- Push button on the control panel of a steriliser; one of four, in two facing pairs.
- Datum: the inner face of the panel's 3 mm wall.
- Opening in the wall: 30.5 mm long, 17 mm high at its square end, narrowing to 11 mm near its rounded end, and symmetrical about its length. Its long sides are arcs that bow outward: it is 15.6 mm high at 14 mm from the square end, and 11 mm at 27 mm. Its corners are rounded by 2 mm at the square end and by 3 mm at the other.
- Behind it, under the middle of the opening, is a small switch. Its stem's tip stands 1.5 mm behind the datum when free, and travels 1.3 mm at 2.5 N. It should rest 0.5 mm pressed, to stop rattle.
- The switch's body begins 3.5 mm behind the datum.
- Put in from behind; it must not fall out in front.
- Pressed with gloved fingers and wiped with disinfectant.
- 6,000 a year.

Four equal keys a machine justify a mould, and ABS gives a firm, clean surface.

- The outline follows the opening with 0.5 mm of play all round. It is symmetrical about its length, so one key, turned half round, serves both sides.
- A 1.4 mm flange behind the wall is 1 mm larger than the opening all round. It keeps the key in and sets its rest position.
- The top stands 4 mm in front of the datum, 1 mm proud of the wall. After the remaining 0.8 mm of travel it is still 0.2 mm proud, so a finger feels it all the way.
- A stem of 2.4 mm reaches 2 mm behind the datum and holds the switch 0.5 mm in.
- The inside is hollow, with a 1.5 mm top and side walls of about 1.3 mm, so most of the face does not sink. Over the stem it will: the stem is solid and 2.6 mm thick at its root, 1.7 times the top, where about 0.6 times is the limit. Before the mould is cut, the stem must become a cross of two ribs, 2.4 mm wide at the tip and 0.8 mm thick at the root.
- The top edge is rounded by 0.6 mm, and the sides have 1° of draft.

CAD program (FreeCAD, mm):

```python
"""Key."""

from math import atan2, degrees, radians, sqrt, tan

import FreeCAD as App
import Part
from FreeCAD import Vector

Z = Vector(0, 0, 1)
SHELL = 3
KEY_L = 30.5
KEY_H = 17
KEY_FLANGE = 1.4


def posts(d, way, length, points, draft):
    """Drafted bosses, d across at the tip."""
    return [Part.makeCone(d / 2 + length * tan(radians(draft)), d / 2, length, p, way) for p in points]


def angle(start, end):
    return degrees(atan2(end.y - start.y, end.x - start.x))


def key_outline(grow, z=0):
    side = Part.Circle(Vector(0, KEY_H / 2, 0), Vector(14, KEY_H / 2 - 0.7, 0), Vector(KEY_L - 3.5, 5.5, 0))
    end = Part.Circle(Vector(KEY_L - 3.5, 5.5, 0), Vector(KEY_L, 0, 0), Vector(KEY_L - 3.5, -5.5, 0))
    c_side, r_side = side.Center, side.Radius
    c_end, r_end = end.Center, end.Radius

    # centre of the 2 mm corner, tangent to the straight end and the side
    c_back = Vector(2, c_side.y + sqrt((r_side - 2) ** 2 - (2 - c_side.x) ** 2), 0)

    # centre of the 3 mm corner, tangent to the side and the round end
    line = c_end - c_side
    dist = line.Length
    along = ((r_side - 3) ** 2 - (r_end - 3) ** 2 + dist**2) / (2 * dist)
    across = sqrt((r_side - 3) ** 2 - along**2)
    u = line * (1 / dist)
    c_front = c_side + u * along + Vector(u.y, -u.x, 0) * across

    a_end = angle(c_end, c_front)
    a_front = angle(c_side, c_front)
    a_back = angle(c_side, c_back)

    upper = [
        (c_front, 3, a_end, a_front),
        (c_side, r_side, a_front, a_back),
        (c_back, 2, a_back, 180),
    ]
    lower = [(Vector(c.x, -c.y, 0), r, -a2, -a1) for c, r, a1, a2 in reversed(upper)]
    arcs = lower + [(c_end, r_end, -a_end, a_end)] + upper

    edges = [Part.makeCircle(r + grow, Vector(c.x, c.y, z), Z, a1, a2) for c, r, a1, a2 in arcs]
    edges.append(Part.makeLine(Vector(-grow, c_back.y, z), Vector(-grow, -c_back.y, z)))
    return Part.Wire(edges)


def drafted(grow, z, height, taper):
    top = key_outline(grow - height * tan(radians(taper)), z + height)
    return Part.makeLoft([key_outline(grow, z), top], True, True)


def key_body():
    body = drafted(-0.5, 0, SHELL + 1, 1)
    body = body.makeFillet(0.6, [e for e in body.Edges if e.CenterOfMass.z > SHELL + 0.99])
    flange = Part.Face(key_outline(1)).extrude(Z * -KEY_FLANGE)
    return body.fuse(flange).removeSplitter()


part = key_body()
part = part.cut(drafted(-1.8, -KEY_FLANGE, SHELL - 0.5 + KEY_FLANGE, 1))  # hollow, with a stem
part = part.fuse(posts(2.4, -Z, SHELL + 1.5, [Vector(KEY_L / 2, 0, SHELL - 0.5)], 1))

result = part.removeSplitter()
Part.show(result)
```
